A seal is needed between a servo motor's rear block and its flat cover, to IP54. Positions are in mm from the shaft axis, y up.
- The block's opening is 49.4 wide, reaches y 28.6 at the top and y -24.7 at the bottom, and has corners bevelled along |x| + |y| = 42.4.
- The cover is 57.2 wide, reaches y 32 at the top and y -28.6 at the bottom, and is bevelled along |x| + |y| = 46.9. Ledges 1.2 wide along its four edges touch the block and hold the faces 0.8 apart.
- A round lip, 48 across, and a lug, 6 wide from y 24.6 to 27.4, stand on the cover and pass through the seal.
- Four M3 screws at (±20.3, ±20.3), in blind holes. Their bosses, 7 across, stand in the opening's corners, flush with the block's rim.
- The cover may come off for service, and the seal must not go on the wrong way round.
- 10,000 a year.

The gap is fixed at 0.8 mm by metal ledges, so the thickness sets the squeeze: 1 mm of NBR is pressed by a fifth, however hard the screws are turned. Flat sheet cut with a steel rule is enough, since both faces are flat.

The outline stays 1.4 mm inside the cover's straight edges, 0.2 mm clear of the ledges. That still leaves about 2.5 mm of rubber on the block's rim at the sides and 2 mm at the top.

The middle is a 48.1 mm hole, which the cover's lip centres. A 6.4 mm wide notch at its top, up to y 27.6, lets the lug through. There is only one notch, so the gasket can't be fitted upside down. The screw holes are 3.2 mm, close round the M3 threads. The screws go in last, so the lip and lug alone keep the gasket in place while the cover goes on.

The model, in FreeCAD:

```python
"""Cover gasket."""

import math
import FreeCAD as App
import Part
from FreeCAD import Vector

BREAK = 0.2
BODY, HOUSING_END = 58, 109
BLOCK_END = 133
BEVEL = 10.5
BLOCK_DRAFT = 1
COVER_TOP = 32
COVER_SCREW = 20.3
COVER_GASKET_T, GASKET_HOLE = 1, 3.2
LEDGE_W = 1.2
COVER_LIP_D = 48
COVER_LUG_W = 6
COVER_LUG_Y = (24.6, 27.4)
REAR_WIDTH = BODY - 2 * (BLOCK_END - HOUSING_END) * math.tan(math.radians(BLOCK_DRAFT))
COVER_POINTS = [(i * COVER_SCREW, j * COVER_SCREW) for i in (1, -1) for j in (1, -1)]


def round_corners(plate, radius):
    """Round the upright edges of a plate."""
    return plate.makeFillet(radius, [e for e in plate.Edges if e.BoundBox.ZLength > COVER_GASKET_T / 2])


def bevelled(half, top, bevel_sum):
    """Corners of an outline that is bevelled along |x| + |y| = bevel_sum."""
    upper = [(half, bevel_sum - half), (bevel_sum - top, top)]
    right = [(bevel_sum - half, -half), (half, half - bevel_sum), *upper]
    return right + [(-x, y) for x, y in right[::-1]]


COVER_BEVEL = REAR_WIDTH - BEVEL + 0.25
GASKET_CORNERS = bevelled(REAR_WIDTH / 2 - LEDGE_W - BREAK, COVER_TOP - LEDGE_W - BREAK, COVER_BEVEL)


def gasket_opening():
    lip = Part.makeCylinder(COVER_LIP_D / 2 + 0.05, COVER_GASKET_T)
    width = COVER_LUG_W + 2 * BREAK
    lug = Part.makeBox(width, COVER_LUG_Y[1] + BREAK, COVER_GASKET_T, Vector(-width / 2, 0, 0))
    return lip.fuse(round_corners(lug, 1)).removeSplitter()


points = [Vector(x, y, 0) for x, y in GASKET_CORNERS]
outline = Part.Face(Part.makePolygon(points + points[:1]))
gasket = round_corners(outline.extrude(Vector(0, 0, COVER_GASKET_T)), 1)
gasket = gasket.cut(gasket_opening())
for x, y in COVER_POINTS:
    gasket = gasket.cut(Part.makeCylinder(GASKET_HOLE / 2, COVER_GASKET_T, Vector(x, y, 0)))

result = gasket.removeSplitter()
Part.show(result)
```
